A finger presses this button on top of a small drone to work a switch inside; 100,000 are made a year. Measured up from the tip of the switch's plunger, which is 2.5 mm across, stands 1.5 mm out of its body and gives way 0.25 mm at 1.6 N, the lid's inner seat is at 2.4 mm and its outer skin at about 4.7 mm. The lid's opening is a 10.3 mm circle with a 4.1 mm wide tail that reaches 6.15 mm from the centre. The button must not fall out, and no spread in the sizes of lid or board may hold the switch down.

The danger here is a lid that presses the switch for good. So the button rests on the plunger alone, and its 12 mm flange stays 0.4 mm below the lid's seat. The flange is wider than the round opening, which traps the button.

It is moulded in ABS. A 5 mm stem has a 2.7 mm socket that drops 0.9 mm over the plunger and centres the button. That leaves 0.6 mm to the switch's body, more than the 0.25 mm stroke. The cap is 9.6 mm across, with 0.35 mm of gap all round, and its tail keeps it from turning. Its top follows the lid's curve, 0.1 mm proud, and is hollow round the stem so that no thick lump sinks. A power symbol is moulded into the top.

The part in CadQuery (millimetres):

```python
"""Power button. x and y start at its axis, and z at the ground under the drone's feet: the plunger's tip is at z = 27.4.
The lid's curve is given in the drone's own y, where the button stands at 11."""

import math
import cadquery as cq

PLAY = 0.2
CROWN = ((-70, 28.3, 170), (-1, 32.3, 100), (68, 27.3, 100))        # sections of the back: y, height, radius across
TOP = 33
BUTTON_Y, BUTTON_D, BUTTON_TAIL, BUTTON_RING = 11, 9.6, (3.4, 5.8), 3
BUTTON_SEAT = 29.8
BUTTON_FLANGE = 12
BUTTON_FLOAT, BUTTON_SOCKET = 0.4, 0.9          # it sits on the switch, clear of the shell, so that no tolerance holds it down
BOARD_Z, BOARD_T = 21.4, 1
BOARD_TOP = BOARD_Z + BOARD_T
PLUNGER_D = 2.5
PLUNGER_TOP = BOARD_TOP + 5


def tan(degrees):
    return math.tan(math.radians(degrees))


def block(x0, x1, y0, y1, z0, z1):
    return cq.Workplane("XY", origin=(x0, y0, z0)).box(x1 - x0, y1 - y0, z1 - z0, centered=False)


def turned(*profile):
    """A solid of revolution about z through (radius, z) points."""
    return cq.Workplane("XZ").polyline(profile).close().revolve(360, (0, 0), (0, 1))


def pin(d, z0, z1, draft):
    """A boss or core pin of diameter d at z0, narrowing toward z1."""
    return turned((0, z0), (d / 2, z0), (d / 2 - abs(z1 - z0) * tan(draft), z1), (0, z1))


def under(sections, drop=0.0):
    """All that lies under a doubly curved back, lowered by drop."""
    half = 40
    wires = []
    for y, height, radius in sections:
        z, sag = height - drop, half ** 2 / (2 * (radius - drop))
        wires.append(
            cq.Workplane("XZ", origin=(0, y, 0))
            .bezier([(-half, z - sag), (0, z + sag), (half, z - sag)])
            .lineTo(half, 0)
            .lineTo(-half, 0)
            .close()
            .val()
        )
    return cq.Workplane(obj=cq.Solid.makeLoft(wires))


flange, socket = BUTTON_SEAT - BUTTON_FLOAT, PLUNGER_TOP - BUTTON_SOCKET
ring = (
    turned((BUTTON_RING - 0.3, BUTTON_SEAT), (BUTTON_RING + 0.3, BUTTON_SEAT), (BUTTON_RING + 0.4, TOP), (BUTTON_RING - 0.4, TOP))
    .cut(under(CROWN, 0.15).translate((0, -BUTTON_Y, 0)))
    .cut(block(-1.4, 1.4, -5, 0, BUTTON_SEAT, TOP))
)
button = (
    cq.Workplane("XY", origin=(0, 0, flange))
    .circle(BUTTON_D / 2)
    .extrude(4)
    .union(block(-BUTTON_TAIL[0] / 2, BUTTON_TAIL[0] / 2, 0, BUTTON_TAIL[1], flange, flange + 4))
    .intersect(under(CROWN, -0.1).translate((0, -BUTTON_Y, 0)))
    .union(pin(BUTTON_FLANGE, flange - 1.2, flange, 0))
    .cut(pin(BUTTON_D - 2.2, flange - 1.2, BUTTON_SEAT + 1, 2))
    .union(pin(PLUNGER_D + 2.5, BUTTON_SEAT + 1.2, socket, 1))
    .cut(pin(PLUNGER_D + PLAY, socket, PLUNGER_TOP, 0))
    .cut(pin(PLUNGER_D - 0.9, PLUNGER_TOP, BUTTON_SEAT + 0.4, 1))
    .cut(block(-0.4, 0.4, -4, -0.5, BUTTON_SEAT + 2, TOP))      # the stroke of the power symbol, in the ring's gap
    .cut(ring)
)

result = button
```
